We need the rear support of a strip track. It stands on a flat deck and carries three steel track plates, whose undersides lie 22.2 mm above the deck over y = ±408 mm. Take x forward from the track's datum line and y from mid-length.

The deck has two 5 mm pins standing 6 mm proud at x = 12, y = ±300, and M4 threads at x = 12, y = ±70, ±225 and ±365. M3 screws come down through the plates at x = 8, y = ±126, ±144 and ±395, and reach 4.5 mm below them. Vacuum of 0.8 bar must pass from an M5 fitting underneath to a 1.2 mm port in the middle plate at x = 15, y = 0. The deck has a 16 mm hole there.

Moving jaws pass behind, up to x = 1.5. In front, the deck opens at x = 27. The load is about 20 N of plate weight. Clean, dry room; 30 a year.

The load is trivial. Height, straightness and a tight vacuum joint matter. I mill one bar from precision aluminium plate, 18 mm wide, 816 mm long and 22.2 mm high, so that all three track plates share one top face. Its rear face at x = 3 clears the jaws by 1.5 mm.

Six M4 screws stand in counterbores 5 mm deep, so their heads stay under the track plates. One pin enters a round hole. The other, 600 mm away, enters a slot 2 mm longer than the pin, which fixes direction without demanding an exact pitch.

The vacuum goes straight up through the bar: an M5 thread below, a 4.2 mm bore, and a seat 7.8 mm wide and 1.2 mm deep on top. A 1.5 mm O-ring in that seat is squeezed by a fifth when the plate is screwed down. No tube has to reach the track plate.

The part in build123d (millimetres):

```python
"""Rear riser. x and y count from the track's datum line and mid-length; the deck's top face, on which the riser stands, is z = 272."""

from typing import NamedTuple
from build123d import *

UP, DOWN, FRONT, REAR, FAR, NEAR = (Vector(v) for v in ((0, 0, 1), (0, 0, -1), (1, 0, 0), (-1, 0, 0), (0, 1, 0), (0, -1, 0)))
CAP = "ISO4762"
FLAT = "ISO10642"
PITCH = {2: 0.4, 2.5: 0.45, 3: 0.5, 4: 0.7, 5: 0.8, 6: 1.0, 8: 1.25, 12: 1.75}
CORE = {2: 1.6, 2.5: 2.05, 3: 2.5, 4: 3.3, 5: 4.2, 6: 5.0, 8: 6.8, 12: 10.2}
CLEAR = {2: 2.4, 2.5: 2.9, 3: 3.4, 4: 4.5, 5: 5.5, 6: 6.6, 8: 9.0}
COUNTERBORE = {2.5: 5.2, 3: 6.2, 4: 7.8, 5: 9.5, 6: 11.0, 8: 15.0}
SINK = 2.24  # a countersunk head over its thread
TIGHT = 0.02
PIN_D, PIN_LONG, PINS_NEAR = 5, 12, 120  # the locating pins, half in each piece; two in round holes stand this far apart at most
PIN_DEEP, PIN_SLOT = PIN_LONG / 2 + 0.2, 2  # further apart, the second stands in a slot, and their pitch may be 1 out


class Screws(NamedTuple):
    """A bolted joint: the screws enter at `faces`, point along `way`, and reach their thread after `grip`."""

    kind: str
    d: float
    length: float
    way: Vector
    grip: float
    faces: list
    sunk: float = 0


class Pins(NamedTuple):
    """Two locating pins at `faces` of a joint: pressed into one piece, they point along `way` into the other. If they are far apart, the second stands in a slot."""

    way: Vector
    faces: list


def grid(xs, ys, zs):
    return [(x, y, z) for x in xs for y in ys for z in zs]


def both(v, about=0):
    return (about - v, about + v)


TRACK_Z = 300
DECK_Z = (252, 272)
TRACK_END = 408
TRACK_SEAM = 135
PLATE_T = 5.8
RISER_Z = (DECK_Z[1], TRACK_Z - PLATE_T)
REAR_RISER_X, FRONT_RISER_X = (3, 21), (80, 103)
HOLD_DOWN = (15, 0, RISER_Z[1])
SEAL_SEAT = (7.8, 1.2)
RISERS_DOWN = [Screws(CAP, 4, 25, DOWN, RISER_Z[1] - RISER_Z[0], grid((sum(x) / 2,), (-365, -225, -70, 70, 225, 365), (RISER_Z[1],)), 5) for x in (REAR_RISER_X, FRONT_RISER_X)]
PLATES_DOWN = Screws(FLAT, 3, 10, DOWN, PLATE_T, grid((8,), (*both(TRACK_SEAM - 9), *both(TRACK_SEAM + 9), *both(TRACK_END - 13)), (TRACK_Z,)), 0.3)  # sunk, so that the strip passes over them
RISER_PINS = [Pins(UP, grid((sum(x) / 2,), both(300), DECK_Z[1:])) for x in (REAR_RISER_X, FRONT_RISER_X)]


def box(x, y, z, mode=Mode.ADD):
    with Locations(tuple(sum(span) / 2 for span in (x, y, z))):
        Box(*(abs(b - a) for a, b in (x, y, z)), mode=mode)


def along(points, way, start=0):
    return Locations(*[Plane(Vector(p) + way * start, z_dir=way).location for p in points])


def rods(points, way, d, length, start=0, mode=Mode.ADD):
    with along(points, way, start + length / 2):
        Cylinder(d / 2, length, mode=mode)


def holes(points, way, d, depth, start=0):
    rods(points, way, d, depth, start, Mode.SUBTRACT)


def countersinks(points, way, d, to, start=0):
    with along(points, way, start + (d - to) / 4):
        Cone(d / 2, to / 2, (d - to) / 2, mode=Mode.SUBTRACT)


def drilled(points, way, d, depth):
    """Blind holes that end in the drill's point."""
    holes(points, way, d, depth)
    with along(points, way, depth + 0.15 * d):
        Cone(d / 2, 0, 0.3 * d, mode=Mode.SUBTRACT)


def slots(points, way, d, long, depth, lengthwise):
    planes = [Plane(p, x_dir=lengthwise, z_dir=way) for p in points]
    extrude([plane * face for plane in planes for face in slot_sketch(long + d, d).faces()], depth, dir=way, mode=Mode.SUBTRACT)


def slot_sketch(long, wide):
    with BuildSketch() as sketch:
        SlotOverall(long, wide)
    return sketch.sketch


def threads(points, way, d, depth, start=0):
    """Blind tapped holes, drilled three pitches deeper than the thread."""
    holes(points, way, CORE[d], depth + 3 * PITCH[d], start)
    holes(points, way, d, depth, start)


def tapped(*joints):
    for s in joints:
        threads(s.faces, s.way, s.d, s.length + s.sunk - s.grip + 2 * PITCH[s.d], s.grip)


def cleared(*joints):
    for s in joints:
        holes(s.faces, s.way, CLEAR[s.d], s.grip)
        if s.kind == FLAT:
            countersinks(s.faces, s.way, SINK * s.d + 0.05 + 2 * s.sunk, CLEAR[s.d])
        elif s.sunk:
            holes(s.faces, s.way, COUNTERBORE.get(s.d, 4.3), s.sunk)


def on_pins(*joints):
    for s in joints:
        span = Vector(s.faces[-1]) - Vector(s.faces[0])
        apart = span.length > PINS_NEAR
        drilled(s.faces[:1] if apart else s.faces, s.way, PIN_D + TIGHT, PIN_DEEP)
        if apart:
            slots(s.faces[1:], s.way, PIN_D + TIGHT, PIN_SLOT, PIN_DEEP, span)


with BuildPart() as p:
    box(REAR_RISER_X, both(TRACK_END), RISER_Z)
    holes([HOLD_DOWN], DOWN, *SEAL_SEAT)
    holes([HOLD_DOWN], DOWN, CORE[5], RISER_Z[1] - RISER_Z[0])
    holes([(*HOLD_DOWN[:2], RISER_Z[0])], UP, 5, 7)  # M5 vacuum port
    on_pins(RISER_PINS[0])
    cleared(RISERS_DOWN[0])
    tapped(PLATES_DOWN)

result = p.part
```
